Each cable of a servo motor plugs into an elbow that the fitter turns by hand to the front, to its own side or to the rear. Design the fixed base that carries the elbow. Heights are from the casing's flat pad.

- Elbow: underside at 7.5 mm, bore 14 mm and 9.3 mm deep, outside radius 10.5 mm. A 3 mm pin points inward at 10.4 mm height, its tip 4.9 mm from the axis.
- Travel: at least 180°, with stops, because the leads inside twist.
- A wave spring, 14.3 x 17.5 mm, pushes the elbow up with 120 N at 1 mm height. It must also earth the elbow through the base.
- Eight leads rise on the axis through a 7 mm bush, whose 11.4 mm head is flush with the pad.
- Splashproof to IP54 at pad and elbow, with O-rings of 1.5 mm cord.
- The pad's wall is 8 mm thick and may be tapped. It ends 10.5 mm from the axis on one side; the second socket's axis is 25 mm away.
- 40,000 a year.

The base has to seal, guide, retain and stop the elbow, so I die-cast it in zinc, with two slides for the pin's track. The neck is turned to 13.94 mm, for 0.06 mm of play in the elbow. Underside and spring seat stay free of paint, to carry the earth.

The track lets the pin travel 210°, 15° past front and rear. The spring holds the pin against the track's upper side, so the elbow can't lift off. About 1.3 mm of wall remains between track and lead passage.

The foot is 20 mm square, which leaves 5 mm to the other socket. Four M2 screws fit its corners, outside the O-ring. Their heads end at 6.5 mm, and the elbow passes 1 mm above them. A 17.8 mm collar brings the spring to the same height.

Both O-ring grooves leave 1.15 mm for the 1.5 mm cord, a squeeze of 23%. The passage narrows to 6.7 mm and flares at the top, where the leads bend into the elbow.

The model, in FreeCAD:

```python
"""Socket base."""

from math import cos, radians, sin, sqrt, tan

import FreeCAD as App
import Part
from FreeCAD import Vector

DRAFT = 1
SWIVEL = 210
BASE_W, BASE_T, BASE_PITCH, COLLAR_D, COLLAR_TOP = 20, 4.5, 15.5, 17.8, 7.5
NECK_D, NECK_L, NECK_PLAY, PASSAGE, NECK_SEAL, NECK_ROOT, NECK_GROOVE = 14, 9, 0.06, 7, 6.7, 11.7, 2
STOP_D = 3
STOP_AT = 2.9
TRACK_D = 9.5
DRAG_T = 1
FLARE = 1.5


def turn(point, angle):
    a = radians(angle)
    return point[0] * cos(a) - point[1] * sin(a), point[0] * sin(a) + point[1] * cos(a)


def circle_of(radius, count, start=0):
    return [turn((radius, 0), start + k * 360 / count) for k in range(count)]


def square_of(pitch, x=0, y=0):
    return [(x + u, y + v) for u, v in circle_of(pitch / sqrt(2), 4, 45)]


def rounded_square(width, radius, z):
    c = width / 2 - radius
    edges = []
    for k, (x, y) in enumerate(square_of(2 * c)):
        edges.append(Part.makeCircle(radius, Vector(x, y, z), Vector(0, 0, 1), 90 * k, 90 * k + 90))
        start, end = turn((c, width / 2), 90 * k), turn((-c, width / 2), 90 * k)
        edges.append(Part.LineSegment(Vector(*start, z), Vector(*end, z)).toShape())
    return Part.Wire(edges)


def turned(section):
    points = [Vector(d / 2, 0, z) for d, z in section]
    face = Part.Face(Part.makePolygon(points + points[:1]))
    return face.revolve(Vector(0, 0, 0), Vector(0, 0, 1), 360)


def tube(bore, outside, z0, z1):
    return turned([(bore, z0), (outside, z0), (outside, z1), (bore, z1)])


def holes(places, d, depth, taper=0):
    """Holes up from z = 0, with the diameter d at their top."""
    return [Part.makeCone(d / 2 - depth * tan(radians(taper)), d / 2, depth, Vector(x, y, 0)) for x, y in places]


def stop_track(z):
    half = STOP_D / 2 + 0.1
    low = z - half
    points = [(0, 0), *[turn((NECK_D, 0), SWIVEL * k / 4) for k in range(-2, 3)], (0, 0)]
    sector = Part.Face(Part.makePolygon([Vector(x, y, low) for x, y in points])).extrude(Vector(0, 0, 2 * half))
    ends = [
        Part.makeBox(NECK_D, STOP_D, 2 * half, Vector(0, -STOP_D / 2, low)).rotated(
            Vector(0, 0, 0), Vector(0, 0, 1), way * SWIVEL / 2)
        for way in (1, -1)
    ]
    core = Part.makeCylinder(TRACK_D / 2, 2 * half + 2, Vector(0, 0, low - 1))
    return sector.multiFuse(ends).removeSplitter().cut(core)


def base_casting():
    seat, track, top = COLLAR_TOP - DRAG_T + 0.3, COLLAR_TOP + STOP_AT - 0.1, COLLAR_TOP + NECK_L
    inset = BASE_T * tan(radians(DRAFT))
    base = Part.makeLoft(
        [rounded_square(BASE_W, 2, 0), rounded_square(BASE_W - 2 * inset, 2 - inset, BASE_T)], True, True)
    base = base.makeFillet(0.3, [e for e in base.Edges if e.BoundBox.ZMin > BASE_T - 0.01])
    base = base.fuse(turned([(0, BASE_T), (COLLAR_D, BASE_T), (COLLAR_D - 0.2, seat), (NECK_D + 0.6, seat),
                             (NECK_D + 0.4, top), (0, top)])).removeSplitter()
    base = base.cut(turned([(0, 0), (PASSAGE + 0.3, 0), (PASSAGE - 0.3, top - FLARE),
                            (PASSAGE + FLARE, top), (0, top)]))  # flared for the leads
    base = base.cut(tube(12.6, 16.6, 0, 1.15))  # O-ring groove
    for hole in holes(square_of(BASE_PITCH), 2.45, BASE_T, 1.5):
        base = base.cut(hole)
    return base.cut(stop_track(track))  # the stop pin's track


BASE_NECK = [(NECK_D - 1, COLLAR_TOP + NECK_L), (NECK_D - NECK_PLAY, COLLAR_TOP + NECK_L - 0.7),
             (NECK_D - NECK_PLAY, COLLAR_TOP - DRAG_T), (BASE_W, COLLAR_TOP - DRAG_T)]

base = base_casting()
base = base.cut(turned([*BASE_NECK, (BASE_W, COLLAR_TOP + NECK_L)]))
base = base.cut(tube(NECK_ROOT, BASE_W, COLLAR_TOP + NECK_SEAL - NECK_GROOVE / 2,
                     COLLAR_TOP + NECK_SEAL + NECK_GROOVE / 2))

result = base.removeSplitter()
Part.show(result)
```
